Each pole of a 2000 A drawout circuit breaker needs a conductor from its moving contacts out to the plug-in cluster on the busbar side. Distances run rearwards from the conductor's front end.

- Front end: seven braids side by side, 60 mm over all, are joined to it over a height of 14 mm.
- Underside, 0 to 16 mm: a copper pivot block, 60 mm wide, is joined here and holds the conductor.
- 26 to 50 mm: it passes through a current sensor with a 61 × 21 mm window.
- 72 to 77 mm: cluster fingers grip it above and below, made for a blade 60 × 20 mm. Empty, the jaws close to 16.2 mm and must be opened by the blade itself.
- 86.4 mm: screw heads in the cluster.
- Current: 2000 A continuous, 176 kA peak in a fault.
- The breaker is racked in and out by hand.

Yearly need: 9,000.

A straight copper bar meets all of this, so the part is sawn from 60 × 20 mm stock, faced, and bevelled at one end. It is silvered after brazing, because the cluster fingers slide on it and bare copper would oxidise under them.

The section carries 2000 / 1200 = 1.7 A/mm² and leaves 0.5 mm all round in the sensor window. The square front end is as wide as the seven braids together, and 14 of its 20 mm of height take their pressed ends.

The bar is 84 mm long and stops 2.4 mm short of the screw heads. At the tip, 30° bevels take 2.5 mm off each face. The nose is then 15 mm thick and enters the 16.2 mm jaws freely; the slopes behind it then open them. The bevels start 79.7 mm from the front, so the fingers, at 72 to 77 mm, still sit on full flat faces.

The part in CadQuery (millimetres):

```python
"""Lower terminal. Y runs rearwards; the bar's front end, the brief's zero, lies at y = 212."""

import math
import cadquery as cq

BAR_W = 60
BAR_T = 20
BLADE_TIP_Y = 296
BLADE_BEVEL = 2.5
BLADE_BEVEL_ANGLE = 30
LOWER_BAR_Y = 212


def blade(front):
    half, root = BAR_T / 2, BLADE_TIP_Y - BLADE_BEVEL / math.tan(math.radians(BLADE_BEVEL_ANGLE))
    return (
        cq.Workplane("YZ")
        .polyline([(front, -half), (root, -half), (BLADE_TIP_Y, BLADE_BEVEL - half),
                   (BLADE_TIP_Y, half - BLADE_BEVEL), (root, half), (front, half)])
        .close()
        .extrude(BAR_W / 2, both=True)
    )


result = blade(LOWER_BAR_Y)
```
